A tiny brushed motor drives the first wheel of a servo's gear train through this part. Heights are measured from the motor's front face.
- Shaft: 1.0 mm across, 2.9 mm long, with a flat 0.15 mm deep over the last 1.4 mm.
- The motor's bush, 4 mm across, stands 0.6 mm high round the shaft and must not be touched.
- Mating wheel: 47 teeth, module 0.2, 25° pressure angle, profile shift −0.93, tip diameter 9.42 mm. Its axis is 5.5 mm away and it spans heights 1.15 to 1.85 mm.
- Reduction 47 : 9.
- Another wheel passes overhead at 3.75 mm.
- Worst stall torque 1.16 mN·m; speed 23,700 rpm; greased.
- It must neither slip nor creep off the shaft in use.
- 200,000 a year, pushed on in one stroke.

The tooth load is small: the working pitch radius is 5.5 × 9/56 = 0.88 mm, so 1.16 mN·m gives 1.3 N. Plain PA6 carries that and moulds cheaply.

Nine teeth at 25° would be undercut without correction, so the profile is shifted by +0.45. The tip diameter is 2.32 mm.

The bore is 0.97 mm, a press on the shaft, with a matching flat that carries the torque. It starts round for 0.8 mm and then ramps up to the flat. The ramp meets the shoulder on the shaft, which sets the depth and leaves the bush 0.1 mm clear.

A 2.4 mm collar, 0.25 mm thick, lies under the mating wheel and overlaps its teeth by 0.4 mm. If the pinion creeps outward, the collar meets the wheel. The collar also takes the mould's gate, away from the teeth. The upper tooth ends are chamfered so that the wheel drops into mesh.

CAD program (FreeCAD, mm):

```python
"""Motor pinion. Its lower end is at z = 0, which is 0.7 mm above the motor's front face."""

import FreeCAD as App
import Part
from FreeCAD import Vector
from math import acos, cos, degrees, pi, radians, sin, tan

PRESS = 0.03
LEAD_IN = 0.3
SHAFT_CHAMFER = 0.1
BACKLASH, ROOT_ROUND = 0.1, 0.4  # in modules
MODULE, COUNT, ANGLE, SHIFT, TIP_D, ROOT_D = 0.2, 9, 25, 0.45, 2.32, 1.5
PINION_H, COLLAR_D, COLLAR_H, PINION_ROUND_L = 2.2, 2.4, 0.25, 0.8
MOTOR_SHAFT_D = 1
MOTOR_FLAT = 0.15


def polar(radius, angle):
    return Vector(radius * cos(radians(angle)), radius * sin(radians(angle)), 0)


def spline(points):
    curve = Part.BSplineCurve()
    curve.interpolate(points)
    return curve.toShape()


def toothed():
    """A gear's outline with one tooth on +X: involute flanks and round roots."""
    alpha = radians(ANGLE)
    base_r, tip_r, root_r = MODULE * COUNT / 2 * cos(alpha), TIP_D / 2, ROOT_D / 2
    half_tooth = (pi / 2 + 2 * SHIFT * tan(alpha) - BACKLASH / 2) / COUNT + tan(alpha) - alpha
    foot_r = root_r + ROOT_ROUND * MODULE

    def half_gap(radius):
        pressure = acos(base_r / radius)
        return degrees(pi / COUNT - half_tooth + tan(pressure) - pressure)

    radii = [foot_r + (tip_r - foot_r) * (k / 4) ** 1.5 for k in range(5)]
    foot = polar(foot_r, half_gap(foot_r))
    lean = radians(half_gap(foot_r)) + acos(base_r / foot_r)
    sag = (foot.x - root_r) * 4 / 3  # a cubic arch reaches three quarters of the way to its handles
    handle_x, handle_y = foot.x - sag, foot.y - sag * tan(lean)
    root = Part.BezierCurve()
    root.setPoles([
        Vector(foot.x, -foot.y, 0),
        Vector(handle_x, -handle_y, 0),
        Vector(handle_x, handle_y, 0),
        foot,
    ])

    pitch = 360 / COUNT
    tip_angle = half_gap(tip_r)
    tip = Part.Arc(polar(tip_r, tip_angle), polar(tip_r, pitch / 2), polar(tip_r, pitch - tip_angle))
    gap_and_tip = [
        spline([polar(r, -half_gap(r)) for r in reversed(radii)]),
        root.toShape(),
        spline([polar(r, half_gap(r)) for r in radii]),
        tip.toShape(),
    ]
    edges = [
        edge.rotated(Vector(0, 0, 0), Vector(0, 0, 1), (k + 0.5) * pitch)
        for k in range(COUNT)
        for edge in gap_and_tip
    ]
    return Part.Face(Part.Wire(edges))


def lead_in(d, z, size=LEAD_IN):
    """The cone that chamfers the mouth of a bore at height z."""
    return Part.makeCone(d / 2 + size, d / 2, size, Vector(0, 0, z))


def chamfered_end(outline, d, z, length):
    """Teeth from height z up, their upper ends chamfered so that they find their mates."""
    blank = Part.makeCylinder(d / 2 + SHAFT_CHAMFER, length, Vector(0, 0, z))
    top_edge = max(blank.Edges, key=lambda e: e.CenterOfMass.z)
    blank = blank.makeChamfer(LEAD_IN + SHAFT_CHAMFER, [top_edge])
    teeth = outline.translated(Vector(0, 0, z)).extrude(Vector(0, 0, length))
    return blank.common(teeth)


def keyed_bore(d, flat, round_l, depth):
    """A bore that starts round behind a lead-in, and rises by a ramp to its keyed section."""
    inner_x, outer_x = d / 2 - flat, d / 2 + flat
    key = Part.Face(Part.makePolygon([
        Vector(inner_x, -d, round_l + 2 * flat),
        Vector(outer_x, -d, round_l - 2 * flat),
        Vector(outer_x, -d, depth),
        Vector(inner_x, -d, depth),
        Vector(inner_x, -d, round_l + 2 * flat),
    ])).extrude(Vector(0, 2 * d, 0))
    return Part.makeCylinder(d / 2, depth).cut(key).fuse(lead_in(d, 0))


bore_d = MOTOR_SHAFT_D - PRESS
# The collar lies under the first wheel, so the pinion cannot creep off its shaft
pinion = Part.makeCylinder(COLLAR_D / 2, COLLAR_H)
pinion = pinion.fuse(chamfered_end(toothed(), TIP_D, COLLAR_H, PINION_H - COLLAR_H))
# It is pressed on until the ramp meets the shoulder of the shaft's flat
pinion = pinion.cut(keyed_bore(bore_d, MOTOR_FLAT, PINION_ROUND_L, PINION_H))

result = pinion.removeSplitter()
Part.show(result)
```
